Between the two deck plates of a spraying drone, electronics sit directly ahead of the liquid tank. This wall separates them, ties the decks together and carries the tank's front connections. 4,000 are needed a year.

Datum: centre of the tank-side face; x across, z up, depth measured away from the tank.

- Deck plates: inner faces at z = ±25 mm. Each has 4.1 mm rivet holes at x = ±42, 11 mm deep.
- The lower deck has a large opening that starts 21.5 mm deep; stay clear of it.
- Tank bolt: needs a 10 mm hole at x = 0, z = 0. If the full tank tries to lift with its own weight, the bolt takes half: 113 N.
- Two M12 bulkhead hose couplings at x = ±22, z = 9, with nuts 15 mm across flats behind.
- Pesticide mist and daily washing.

The wall needs one upright face and two faces to rivet to, all constant along its length. That is a channel, so I saw it from a 6063-T6 extrusion and drill it in a jig. Anodising protects it from the spray.

The section is 50 mm high, to fill the gap between the decks, with 20 mm flanges and 2 mm walls. The flanges point away from the tank, which leaves a flat face for the couplings. They end 1.5 mm short of the deck's opening. The rivet holes keep 9 mm to the flange edge.

At 110 mm long, the channel leaves 13 mm from each outer rivet to its end. The couplings get 12.2 mm holes, the tank bolt 10 mm. Its 113 N bears on 10 × 2 mm of wall, under 6 MPa, so no thickening is needed.

The model, in build123d:

```python
"""Rear wall."""

import math
from collections import namedtuple
from build123d import *

ADD = Mode.ADD
CUT = Mode.SUBTRACT
Y = Vector(0, 1, 0)
Z = Vector(0, 0, 1)
SIDES = (-1, 1)
RIVET_HOLE = 4.1
DECK_GAP = 50
BAY_WALL_LENGTH, BAY_WALL_FLANGE, BAY_WALL_T = 110, 20, 2
BAY_RIVETS = [(-42, 11), (42, 11)]
COUPLER_X, COUPLER_Z, COUPLER_HOLE = 22, 9, 12.2
TANK_BOLT_HOLE = 10  # in the rear wall, for the tank's front bolt
Bore = namedtuple("Bore", "at along d depth tapped", defaults=[False])


def corner_arc(before, corner, after, radius):
    """Start, middle and end of the arc that rounds a corner."""
    a, b = (before - corner).normalized(), (after - corner).normalized()
    half = math.radians(a.get_angle(b)) / 2
    setback = radius / math.tan(half)
    return corner + a * setback, corner + (a + b).normalized() * (radius / math.sin(half) - radius), corner + b * setback


def outline(points, radius=0):
    """A sketch through corners (x, y) or (x, y, radius)."""
    corners, runs, edges = [Vector(*p[:2]) for p in points], [], []
    for k, p in enumerate(points):
        r = p[2] if len(p) > 2 else radius
        runs.append(corner_arc(corners[k - 1], corners[k], corners[(k + 1) % len(points)], r) if r else (corners[k],))
    for last, run in zip(runs[-1:] + runs, runs):
        if (run[0] - last[-1]).length > 1e-6:
            edges.append(Edge.make_line(last[-1], run[0]))
        if len(run) > 1:
            edges.append(Edge.make_three_point_arc(*run))
    face = Face(Wire(edges))
    return face if face.normal_at().Z > 0 else outline(points[::-1], radius)


def span(x0, x1, y0, y1, radius=0):
    return outline([(x0, y0), (x1, y0), (x1, y1), (x0, y1)], radius)


def prism(sketch, z0, z1, draft=0):
    """The sketch drawn from z0 to z1, narrowing by draft on the way."""
    rise = Z * abs(z1 - z0)
    solid = Solid.extrude_taper(sketch, rise, draft) if draft else Solid.extrude(sketch, rise)
    return Pos(0, 0, z0) * (solid if z1 > z0 else solid.mirror(Plane.XY))


def pad(sketches, z0, z1, draft=0, on=Plane.XY, mode=ADD):
    """Extrudes one sketch, or a list of them, from z0 to z1 above a plane."""
    add([on.location * prism(s, z0, z1, draft) for s in (sketches if isinstance(sketches, list) else [sketches])], mode=mode)


def drill(bores):
    for d in sorted({b.d for b in bores}):
        add([Solid.make_cylinder(d / 2, b.depth + 0.2, Plane(Vector(b.at), z_dir=b.along).offset(-0.2)) for b in bores if b.d == d], mode=CUT)


def bay_wall_bores(couplers):
    rivets = [Bore((x, y, side * DECK_GAP / 2), Z * -side, RIVET_HOLE, BAY_WALL_T + 1) for x, y in BAY_RIVETS for side in SIDES]
    for_tank = [*(Bore((side * COUPLER_X, 0, COUPLER_Z), Y, COUPLER_HOLE, BAY_WALL_T + 1) for side in SIDES), Bore((0, 0, 0), Y, TANK_BOLT_HOLE, BAY_WALL_T + 1)]
    return rivets + for_tank if couplers else rivets


couplers = True

half = DECK_GAP / 2
with BuildPart() as wall:
    pad(span(0, BAY_WALL_FLANGE, -half, half), -BAY_WALL_LENGTH / 2, BAY_WALL_LENGTH / 2, on=Plane.YZ)
    pad(span(BAY_WALL_T, BAY_WALL_FLANGE, BAY_WALL_T - half, half - BAY_WALL_T), -BAY_WALL_LENGTH, BAY_WALL_LENGTH, on=Plane.YZ, mode=CUT)
    drill(bay_wall_bores(couplers))

result = wall.part
```
